A drive board hangs 3.4 mm above a metal floor plate, and its longest solder pins end 1.25 mm above the metal. The board runs on 48 V. Design the layer that keeps them apart if the plate is pushed in or a strand of wire falls between.

With the origin on the pump's axis, the board is 123 mm wide and runs from y −71.5 to 60.5; its rear corners are cut off by 7 mm at 45°. The bay around it is 126 mm wide, ends at y 62 and has rear corners of 12 mm radius. Its sides run straight to the front, where a panel closes it at y −72. A heat-conducting pad, 64 × 24 mm, centred at x 11, y 37, must touch both board and plate.

The layer goes in together with the plate. Air side, up to about 80 °C. We build 1,500 pumps a year, one layer in each.

Only 1.25 mm lies between pins and plate, so the layer has to be thin, tough and a good insulator. Polyester film of 0.25 mm is all three: it withstands kilovolts, resists a pin's point, and leaves 1 mm of air.

It is glued to the plate and measures 123 × 132 mm, like the board. That leaves 1.5 mm to the bay's wall on each side, enough for placing it by hand. At the front only 0.5 mm is left to the panel, so the film is lined up with the plate's front edge. The rear corners have the bay's 12 mm radius, so they do not ride up on the wall. The front ones are square, like the board's: the same radius there would leave the board's extreme corners uncovered, by up to 5 mm, and a strand of wire could join board and plate. The bay's straight sides leave room for square ones. At the rear, where the board's own corners are cut off, at most 1 mm of it is uncovered, too near the edge for a pin.

The window is 65 × 25 mm, 0.5 mm larger than the pad on every side. The pad then touches bare metal, and little plate is left open around it. Outline and window are cut by a steel-rule die in one stroke.

The model, in build123d:

```python
"""Insulating sheet."""

from build123d import *

BAY_CORNER = 12
BOARD_W = 123
BOARD_FRONT = -71.5
BOARD_BACK = 60.5
PAD_AT, PAD_SIZE = (11, 37), (64, 24, 4)  # thermal pad between board and plate
FILM_T, FILM_WINDOW = 0.25, (PAD_SIZE[0] + 1, PAD_SIZE[1] + 1)  # insulates the bottom cover from the board's pins

with BuildPart() as sheet:
    with BuildSketch() as outline:
        with Locations((0, (BOARD_FRONT + BOARD_BACK) / 2)):
            Rectangle(BOARD_W, BOARD_BACK - BOARD_FRONT)
        fillet(outline.vertices().group_by(Axis.Y)[-1], BAY_CORNER)  # rear only: the front corners cover the board's
        with Locations(PAD_AT):
            Rectangle(*FILM_WINDOW, mode=Mode.SUBTRACT)
    extrude(amount=FILM_T)

result = sheet.part
```
